- Carries the two motors on one side of a caged drone and passes wall knocks from the cage to the deck.
- Datum: middle of the four rotors; x outward, y rearward.
- Motors hang below at (103, ±75), each on four M3 screws on a 16 mm circle. Each lifts up to 9.3 N.
- The deck lies underneath, with M3 holes at (50, ±6), (35, ±29), (35, -112) and (30, 120).
- Cage links are bolted with M2.5 at (156, ±110) and (124, ±133), and push with up to 170 N in the plane.
- An aerial stand needs 2.2 mm screws at (131.8, 94) and (117, 113.6).
- Three 20 AWG wires per motor arrive on top and must get down to it.
- A hood over the wires reaches out to x = 56 and needs a 2.2 mm screw at (41, 0). A cover clips over each arm; 2.3 mm keys in its skirts need notches at (60.1, ±45) and (67.3, ±36.7).
- A housing wall stands at x = 27, and at 31.5 from y = -88 to -23.
- 200 a year, left and right.

A flat plate with no top or bottom can be turned over for the other side, so everything goes into one outline, routed from 4 mm G10. Glass-epoxy springs back from a knock where aluminium would stay bent.

Each motor sits on a 27 mm pad at the end of a 10 mm arm. A slot of 22 x 5 mm lets the wires down and leaves two strips of 2.5 mm. There, 41 mm from the motor, the arm alone would see 9.3 × 41 / 13.3 = 29 MPa of 340. Strength is no issue; stiffness is, and 4 mm is (4/3)³ = 2.4 times as stiff as 3 mm. For the same reason a 6 mm brace runs from each pad to the deck's far bolt, and a 5 mm bar joins the two pads.

Two spokes of 6.5 mm reach the link bolts. A web joins their tips, so both spokes share a knock on one.

The part in FreeCAD (millimetres):

```python
"""Motor truss. The left one; turned over, it is the right one."""

import math
import FreeCAD as App
import Part
from FreeCAD import Vector

SIDES = (1, -1)
M25_CLEAR = 2.9
M3_CLEAR = 3.4
TAPPING_CLEAR = 2.5
CORNER_R = 1.2  # inside corners of routed plates
SIDE_X, END_Y = 177, 154  # where the cage's roof and floor meet its sides, and its ends
CAGE_T = 2  # roof and floor
POST_X, POST_Y = 124, 110
LINK_L = 20
TRUSS_T = 4
ROTOR_X, ROTOR_Y = 103, 75
PAD_D, ARM_W, SPOKE_W, BRACE_W, TIE_BAR_W, TIP_R = 27, 10, 6.5, 6, 5, 4.5
ARM_ROOT, TIE_BAR_X = (38, 18.5), 108
ARM_ANGLE = math.degrees(math.atan2(ROTOR_Y - ARM_ROOT[1], ROTOR_X - ARM_ROOT[0]))
ARM_SLOT = (54, 22, 5)  # along the arm, long, wide: the phase wires pass down here
SPOKE_TIPS = [(SIDE_X - CAGE_T / 2 - LINK_L, POST_Y), (POST_X, END_Y - CAGE_T / 2 - LINK_L)]
BRACE_ENDS = [(35, -112), (30, 120)]
ROOT_BOLTS = [(50, -6), (50, 6)]
ROOT_STANDOFFS = [(35, -29), (35, 29)]
HOOD_SCREW = (41, 0)
ARM_KEY_AT, ARM_KEY_D, ARM_KEY_Y = 34, 2.6, ARM_W / 2 + 0.5  # keys in the skirts sit in notches of the arm
HOOD_X = 56
HOUSE_X = 27
HOUSE_BULGE = 31.5
FORK_AT = (34.5, 41)
MOTOR_CROSS = 16
MOTOR_RELIEF = 7


def flat(point):
    """A plan point, on the underside of the plate."""
    return Vector(point[0], point[1], -TRUSS_T / 2)


def plate(wire):
    return Part.Face(wire).extrude(Vector(0, 0, TRUSS_T))


def upright(shape):
    return [e for e in shape.Edges if e.BoundBox.ZLength > TRUSS_T / 2]


def rounded(points, r):
    """A polygon with round corners."""
    corners = [flat(p) for p in points]
    solid = plate(Part.makePolygon(corners + corners[:1]))
    return solid.makeFillet(r, upright(solid))


def web_frame(corners, inset, r):
    """The triangular cell between web centre lines, set in by inset."""
    a, b, c = corners
    sides = [math.dist(b, c), math.dist(c, a), math.dist(a, b)]
    around = sum(sides)
    x, y = (sum(side * p[i] for side, p in zip(sides, corners)) / around for i in (0, 1))
    inradius = abs((b[0] - a[0]) * (c[1] - a[1]) - (b[1] - a[1]) * (c[0] - a[0])) / around
    scale = 1 - inset / inradius
    return rounded([(x + (p[0] - x) * scale, y + (p[1] - y) * scale) for p in corners], r)


def rim(corners, web):
    """The outline round a triangle of webs."""
    return web_frame(corners, -web / 2, web / 2)


def bar(a, b, width):
    """A round-ended bar from a to b."""
    a, b = flat(a), flat(b)
    tip = (b - a).normalize() * (width / 2)
    side = Vector(-tip.y, tip.x, 0)
    outline = [
        Part.LineSegment(a - side, b - side),
        Part.Arc(b - side, b + tip, b + side),
        Part.LineSegment(b + side, a + side),
        Part.Arc(a + side, a - tip, a - side),
    ]
    return plate(Part.Wire([g.toShape() for g in outline]))


def disc(place, d, seam=0):
    """A disc whose seam points at the angle seam, to keep it off the finished outline."""
    solid = Part.makeCylinder(d / 2, TRUSS_T, flat(place))
    solid.rotate(flat(place), Vector(0, 0, 1), seam)
    return solid


def discs(places, d):
    return [disc(p, d) for p in places]


def opening(xs, ys, r=2):
    return rounded([(xs[0], ys[0]), (xs[1], ys[0]), (xs[1], ys[1]), (xs[0], ys[1])], r)


def kinks(shape):
    """The corners that aren't round yet."""
    sharp = []
    for edge in upright(shape):
        a, b = (
            face.normalAt(*face.Surface.parameter(edge.CenterOfMass))
            for face in shape.ancestorsOfType(edge, Part.Face)
        )
        if a.cross(b).Length > math.sin(math.radians(3)):
            sharp.append(edge)
    return sharp


def heading(a, b):
    return math.degrees(math.atan2(b[1] - a[1], b[0] - a[0]))


def step(point, angle, length):
    return point[0] + length * math.cos(math.radians(angle)), point[1] + length * math.sin(math.radians(angle))


def on_arm(length, side=1, end=1):
    x, y = step(ARM_ROOT, ARM_ANGLE, length)
    return side * x, end * y


SPOKE_ANGLES = [math.degrees(math.atan2(y - ROTOR_Y, x - ROTOR_X)) for x, y in SPOKE_TIPS]
FORK_FEET = [step((ROTOR_X, ROTOR_Y), angle, at) for angle, at in zip(SPOKE_ANGLES, FORK_AT)]
MOTOR_HOLES = [step((0, 0), 90 * k, MOTOR_CROSS / 2) for k in range(4)]

root = [(HOUSE_X + 0.3, 17), (HOUSE_BULGE + 0.3, 22), (HOUSE_BULGE + 0.3, 33), (39.5, 33), (43, 21), (HOOD_X, 11)]
plan = [
    rounded(root + [(x, -y) for x, y in root[::-1]], 2),
    bar((TIE_BAR_X, -ROTOR_Y), (TIE_BAR_X, ROTOR_Y), TIE_BAR_W),
]
for end, brace in zip((-1, 1), BRACE_ENDS):
    pad, tips = (ROTOR_X, end * ROTOR_Y), [(x, end * y) for x, y in SPOKE_TIPS]
    plan.append(bar(on_arm(0, 1, end), pad, ARM_W))
    plan.append(bar(pad, brace, BRACE_W))
    plan.append(rim([pad, *tips], SPOKE_W))
    plan.append(disc(pad, PAD_D, heading(pad, brace)))
    plan += [disc(p, 2 * TIP_R, heading(p, pad)) for p in [brace, *tips]]
truss = plan[0].multiFuse(plan[1:]).removeSplitter()
truss = truss.makeFillet(CORNER_R, kinks(truss))

cuts = []
for end in SIDES:
    pad, tips = (ROTOR_X, end * ROTOR_Y), [(x, end * y) for x, y in SPOKE_TIPS]
    cuts.append(web_frame([pad, *tips], SPOKE_W / 2, 3))
    cuts += discs([(pad[0] + x, pad[1] + y) for x, y in MOTOR_HOLES], M3_CLEAR)
    cuts += discs([pad], MOTOR_RELIEF - 1)
    cuts += discs(tips, M25_CLEAR)
    for s in SIDES:
        outward = end * ARM_ANGLE + s * 90
        cuts.append(disc(step(on_arm(ARM_KEY_AT, 1, end), outward, ARM_KEY_Y), ARM_KEY_D, outward))
    at, long, wide = ARM_SLOT
    cuts.append(bar(on_arm(at - (long - wide) / 2, 1, end), on_arm(at + (long - wide) / 2, 1, end), wide))
cuts.append(opening((30.5, 37), (-11, 11)))  # lightening
cuts += discs(BRACE_ENDS + ROOT_BOLTS + ROOT_STANDOFFS, M3_CLEAR)
cuts += discs([HOOD_SCREW, *FORK_FEET], TAPPING_CLEAR)

result = truss.cut(cuts)
Part.show(result)
```
